- What it does: closed into a ring, it presses 30 copper fingers inward onto a round contact. Each finger needs about 8 N from it in service.
- Seats: rounded to R3, in the fingers' backs; the spring's centre line lies on a circle of radius 40.5 at rest.
- Motion: the circle grows by 0.6 to 1.1 mm in service, and to radius 44.4 for a moment at fitting.
- The fingers stand in 15 pairs, with gaps of 12 mm between pairs at that radius. Any joint must lie in a gap.
- The next spring's centre line is 8 mm away along the axis.
- It is fitted from outside, over the fingers, by hand with a cone.
- Indoor air, warm from 1250 A at 50 Hz flowing through the ring.
- Quantity: 240,000 a year.

Thirty fingers at 8 N need a pull of 30 x 8 / 2π = 38 N round the circle. The pull should change little as the circle grows, so the spring is long and soft: 160 turns of 1.1 mm wire, coil Ø6 to fill the seats. One turn gives 109 N/mm, the whole 0.68 N/mm. Wound straight to 204 mm and stretched to the 254.5 mm circle, it pulls 34 N at rest and 37 to 39 N in service.

The wire is spring-hard 1.4369 stainless (316 stands for it here), which stays practically non-magnetic round the current. It is coiled and its ends are bent into hooks on a wire former.

The hooks stand crosswise, one upright and one level, and link without a separate piece. The joint is about 11 mm long and fits a gap between pairs.

At fitting the pull reaches 51 N. Shear in the coils is then about 650 MPa, but bending in the hooks is about 1,200 MPa, so the hooks are the part to check on first samples.

CAD program (FreeCAD, mm):

```python
"""Garter spring."""

import FreeCAD as App
import Part
from FreeCAD import Vector
from math import atan, cos, degrees, radians, sin, sqrt

WIRE, COIL_D, COILS = 1.1, 6, 160
GARTER_R = 40.5  # stretched to this circle the spring pulls 34 N; in service about 38 N, which gives 8 N on each finger
BEND_R = (COIL_D - WIRE) / 2
HOOK_ANGLE, HOOK_PLAY = 255, 0.04  # its mouth passes the other hook's wire


def polar(radius, angle, z=0):
    return Vector(radius * cos(radians(angle)), radius * sin(radians(angle)), z)


def spring_arcs():
    """The wire from hook tip to hook tip, in half coils. An upright and a level hook are linked on +x."""
    r, reach = BEND_R, BEND_R * sqrt(2)  # reach: from the last coil to the middle of the hook's eye
    end = degrees(atan((reach + r - (WIRE + HOOK_PLAY) / 2) / GARTER_R))
    step = (180 - end) / (COILS + 0.25)  # a last quarter coil sets the hooks crosswise
    coils = [*(polar(GARTER_R + r * (-1) ** i, end + i * step) for i in range(1, 2 * COILS)), polar(GARTER_R + r, -end)]
    tip = polar(r, HOOK_ANGLE)
    hook = [
        Vector(r, 0, 0),
        Vector(r - reach / 2, r, reach / 2),
        Vector(0, r, reach),
        Vector(0, 0, reach + r),
        Vector(0, tip.x, reach + tip.y),
    ]
    upright = App.Placement(
        polar(GARTER_R, end), App.Rotation(polar(1, end), Vector(0, 0, 1), polar(1, end - 90), "ZXY")
    )
    level = App.Placement(
        polar(GARTER_R, -end), App.Rotation(Vector(0, 0, -1), polar(1, 180 - end), polar(1, 90 - end), "ZXY")
    )
    # the upright hook's eye is a single arc, from the tip to hook[2]
    points = [*map(upright.multVec, [hook[4], hook[2], hook[1], hook[0]]), *coils, *map(level.multVec, hook)]
    arcs, heading = [], upright.Rotation.multVec(Vector(0, tip.y, -tip.x))
    heading.normalize()
    for start, stop in zip(points, points[1:]):
        length = (stop - start).Length
        chord = (stop - start) * (1 / length)
        toward = heading + chord  # points from the start to the middle of the arc
        middle = start + toward * (length / toward.dot(toward))
        arcs.append(Part.Arc(start, middle, stop).toShape())
        heading = chord * (2 * chord.dot(heading)) - heading
    return arcs


arcs = spring_arcs()
first = arcs[0].FirstParameter
profile = Part.Wire(Part.Circle(arcs[0].valueAt(first), arcs[0].tangentAt(first), WIRE / 2).toShape())
spring = Part.Wire(arcs).makePipeShell([profile], True, False)

result = spring
Part.show(result)
```
